Two M5 pan-head screws, 18 mm apart and with heads 9.5 across, pull a handle down onto the printed nylon deck of a 2 kg soil rover, and this part lies between their heads and the nylon. When the rover hits a post, one screw pulls with about 1.2 kN and the other with 0.5 kN; the recess in the deck's underside can be at most 32 by 12, the M5 × 16 screws must still reach through 5 mm of nylon into 10 mm inserts, and damp soil gets in. Only one is needed a year.

Under a bare screw head the nylon would see 1,200 N on 47 mm², or 26 MPa, over half its strength. A common plate under both heads spreads the 1.7 kN over about 250 mm², an average of 7 MPa.

It measures 29 by 11 mm, with corners of 5 mm radius, and nearly fills the recess. At 1.5 mm thick it leaves 16 − 1.5 − 5 = 9.5 mm of screw in the inserts. The two holes are 5.5 mm, so the screws find the inserts even if the printed parts are slightly out.

The plate is flat with plain holes, so it is laser-cut from sheet with no further work. Stainless 304 needs no coating against the damp.

The part in FreeCAD (millimetres):

```python
"""Backing plate."""

import FreeCAD as App
import Part
from FreeCAD import Vector

CLEAR = {2.2: 2.5, 2.5: 2.8, 2.9: 3.2, 3: 3.4, 4: 4.5, 5: 5.5}  # clearance holes
HANDLE_SCREWS = (-9, 9)
HANDLE_THREAD = 5
BACKING = (29, 11, 1.5)
BACKING_R = 5

length, width, thickness = BACKING

plate = Part.makeBox(length, width, thickness, Vector(-length / 2, -width / 2, 0))
corners = [
    e
    for e in plate.Edges
    if e.BoundBox.ZLength > thickness / 2
]
plate = plate.makeFillet(BACKING_R, corners)

for x in HANDLE_SCREWS:
    hole = Part.makeCylinder(CLEAR[HANDLE_THREAD] / 2, thickness + 2, Vector(x, 0, -1))
    plate = plate.cut(hole)

result = plate
Part.show(result)
```
